This arm takes torque from a powered ankle drive to the foot: 35 N m each stride, 92 briefly. Foil gauges, 4 x 4.8 mm, must read at least 0.4 mm/m at 35 N m; their lead needs tying down.

Datum: ankle axis and the bearing's inner face, z outward.
- Hub face at z 1.5: six M4 threads on a 40 circle, two 5 mm dowel holes 39 apart, above and below the axis, each midway between two threads. Bearing bore 50.
- Lip seal, 55, from z -2.5 to 0.
- Pulley from z -7 to -3.2: bore 56, flats 55.2 apart. Its belt must slip off over the fitted arm.
- Foot bracket against z -15: M6 screw 66 below the axis, 5 mm pins 11.5 either side of it.
- Foam pad, 40 across, on the axis at z -10.

The floor is at least 87 below the axis. Sweaty use. 30 a year.

The arm is both lever and torque sensor, so the neck comes first. At 28 deep and 8 thick, 35 N m gives 35,000 / (8 x 28² / 6) = 33 MPa, or 0.47 mm/m in aluminium. At 92 N m it is 88 MPa, far below the 503 of 7075-T6. The gauges go on the neck's two flanks.

I mill it from plate and anodise it. Pilot, seal track and pulley seat are stepped discs on one axis. Outside the pulley nothing rises above z -7, so the belt passes over. The pilot stops 0.2 short of the hub, so the six screws clamp the bearing's inner ring.

At the foot end two pins carry the torque: 92 / 0.023 = 4.0 kN each, 114 MPa on seats 5 wide and 7 deep. The M6 thread only holds the faces together. The disc is hollowed between its screws to save weight, with a 1.5 floor left for the pad. An ear on each side of the neck has a 3.4 hole for the lead's tie.

The model, in build123d:

```python
"""Ankle arm."""

import math
from build123d import *

CLEAR = {2.5: 2.7, 3: 3.4, 4: 4.5, 5: 5.5, 6: 6.6}
LEAD_IN = 0.5
FIT = 0.02
DOWEL_D, DOWEL_L = 5, 12  # ISO 8734, m6
BEARING_D = 50
RIB_BLEND = 5
SEAL_D = 55
HUB_Z = 1.5
HUB_PCD = 40
HUB_SCREWS = 6
ARM_Z = -15
ARM_T = 8
ARM_DISC = 59
ARM_L = 110
ARM_BLEND = 8
ARM_FACE, ARM_TOP = ARM_Z + ARM_T, HUB_Z - 0.2  # the pilot stops short of the hub, so that the screws clamp the bearing's inner ring
ARM_BACK, ARM_HOLLOW, ARM_FLOOR, ARM_WELL, ARM_WELL_PCD, ARM_HEAD_D, ARM_HEAD_Z = -10, 30, 1.5, 10, 39, 7.5, -5.5
ARM_WELL_R, WELL_ANGLES = 18, (30, 150, 210, 330)  # four bays widen the hollow between the screws
NECK_W = 28
SPINE_W = 36
JOINT_PAD_D = 40
ARM_SHOULDER_Y = 64
ANKLE_SCREW_Y, ANKLE_PIN_X, ANKLE_PIN_L, ANKLE_HEAD_W, ANKLE_LAP = 66, 11.5, 14, 34, 28
ARM_EAR_X, ARM_EAR_Y, ARM_TIE_X, ARM_TIE_Y, TIE_HOLE = 21, (50, 59.5), 17.5, 53.5, 3.4  # the gauge lead is tied to an ear, clear of the face that takes the foot bracket
PULLEY_BORE, PULLEY_FLAT, PULLEY_W, PULLEY_PRESS = 56, 0.4, 3.8, 0.09
BASE = (Align.CENTER, Align.CENTER, Align.MIN)
HANG = (Align.CENTER, Align.CENTER, Align.MAX)


def sin(a):
    return math.sin(math.radians(a))


def cos(a):
    return math.cos(math.radians(a))


def bolt_circle(pcd, angles):
    angles = [360 * k / angles for k in range(angles)] if isinstance(angles, int) else angles
    return [(pcd / 2 * cos(a), pcd / 2 * sin(a)) for a in angles]


def level(z):
    return Plane.XY.offset(z)


def underside(z):
    return Plane((0, 0, z), x_dir=(-1, 0, 0), z_dir=(0, 0, -1))


def disc(d, z0, z1, mode=Mode.ADD):
    with Locations((0, 0, z0)):
        Cylinder(d / 2, z1 - z0, align=BASE, mode=mode)


def drill(points, d):
    with Locations(*points):
        Hole(d / 2)


def pin_seats(plane, points, d, depth):
    """Reamed under size, for a press fit at every tolerance; the pin stops on the floor."""
    with Locations(plane), Locations(*points):
        Cylinder((d - FIT) / 2, depth, align=HANG, mode=Mode.SUBTRACT)


def lead_in(part, *rims, size=LEAD_IN):
    """Chamfers the round edges given by diameter and height."""
    rounds = part.edges().filter_by(GeomType.CIRCLE)
    chamfer([e for e in rounds for d, z in rims if abs(e.radius - d / 2) < 1e-4 and abs(e.arc_center.Z - z) < 1e-4], size)


def outline(corners):
    """A polygon whose corners are x, y and, where rounded, a radius."""
    with BuildSketch() as shape:
        turn = sum(a[0] * b[1] - b[0] * a[1] for a, b in zip(corners, corners[1:] + corners[:1]))
        Polygon(*[c[:2] for c in corners[::1 if turn > 0 else -1]], align=None)
        for x, y, radius in [c for c in corners if len(c) == 3]:
            fillet(shape.vertices().sort_by_distance((x, y, 0))[0], radius)
    return shape.sketch


def about_y(half):
    return half + [(-x, y, *r) for x, y, *r in reversed(half)]


def on_circle(sketch, d):
    """The corners at which something stands out from a circle about the origin."""
    return [v for v in sketch.vertices() if abs(math.hypot(v.X, v.Y) - d / 2) < 1e-4 and abs(v.Y) > 1e-4]


HUB_PINS = bolt_circle(ARM_WELL_PCD, (90, 270))


def pulley_seat(d):
    """Two flats keep the joint's pulley, and so the angle reading, from creeping round."""
    with BuildSketch() as seat:
        Circle(d / 2)
        Rectangle(d - 2 * PULLEY_FLAT, d + 1, mode=Mode.INTERSECT)
    return seat.sketch


ARM_TIE_HOLES = [(x, -ARM_TIE_Y) for x in (-ARM_TIE_X, ARM_TIE_X)]


def gauged_arm(end):
    """Pulley seat, seal track, pilot and gauged neck. The spine behind the disc makes the neck deep enough for sideways loads."""
    ear = [(ARM_EAR_X, -ARM_EAR_Y[1], 2), (ARM_EAR_X, -ARM_EAR_Y[0], 1.5), (NECK_W / 2, -ARM_EAR_Y[0], RIB_BLEND)]
    with BuildSketch() as plate:
        Circle(ARM_DISC / 2)
        add(outline(about_y([*end, (end[-1][0], -ARM_SHOULDER_Y, RIB_BLEND), *ear, (NECK_W / 2, 0)])))
        fillet(on_circle(plate, ARM_DISC), ARM_BLEND)
    with BuildPart() as arm:
        extrude(level(ARM_BACK) * plate.sketch, ARM_FACE - ARM_BACK)
        with BuildSketch(level(ARM_Z)) as spine:
            Circle(ARM_DISC / 2)
            add(outline(about_y([(SPINE_W / 2, -2 * ARM_L), (SPINE_W / 2, -ANKLE_SCREW_Y), (NECK_W / 2, -ARM_EAR_Y[1], 10), (NECK_W / 2, 0)])))
            fillet(on_circle(spine, ARM_DISC), ARM_BLEND)
            Rectangle(SPINE_W, 2 * ARM_L, align=(Align.CENTER, Align.MAX), mode=Mode.INTERSECT)
            add(plate.sketch, mode=Mode.INTERSECT)
            Circle(JOINT_PAD_D / 2 + 1, mode=Mode.SUBTRACT)
            fillet(on_circle(spine, JOINT_PAD_D + 2), 1.5)
        extrude(amount=ARM_BACK - ARM_Z)
        extrude(level(ARM_FACE) * pulley_seat(PULLEY_BORE + PULLEY_PRESS), PULLEY_W)
        disc(SEAL_D, ARM_FACE, 0)
        disc(BEARING_D - FIT, 0, ARM_TOP)
        lead_in(arm, (SEAL_D, 0), (BEARING_D - FIT, ARM_TOP), size=0.3)
        with BuildSketch(level(ARM_BACK + ARM_FLOOR)):
            Circle(ARM_HOLLOW / 2)
            for angle in WELL_ANGLES[:2]:
                SlotCenterToCenter(2 * ARM_WELL_R, ARM_WELL, rotation=angle)
        extrude(amount=ARM_TOP - ARM_BACK, mode=Mode.SUBTRACT)
        with Locations(underside(ARM_Z)), Locations(*bolt_circle(HUB_PCD, HUB_SCREWS)):
            CounterBoreHole(CLEAR[4] / 2, ARM_HEAD_D / 2, ARM_HEAD_Z - ARM_Z)
        pin_seats(level(ARM_TOP), HUB_PINS, DOWEL_D, DOWEL_L / 2)
        drill(ARM_TIE_HOLES, TIE_HOLE)
    return arm.part


ANKLE_SCREW, ANKLE_PINS = (0, -ANKLE_SCREW_Y), [(x, -ANKLE_SCREW_Y) for x in (-ANKLE_PIN_X, ANKLE_PIN_X)]

with BuildPart() as arm:
    add(gauged_arm([(ANKLE_HEAD_W / 2, -ANKLE_SCREW_Y - ANKLE_LAP / 2, 10)]))
    drill([ANKLE_SCREW], 6)
    pin_seats(underside(ARM_Z), ANKLE_PINS, DOWEL_D, ANKLE_PIN_L / 2)

result = arm.part
```
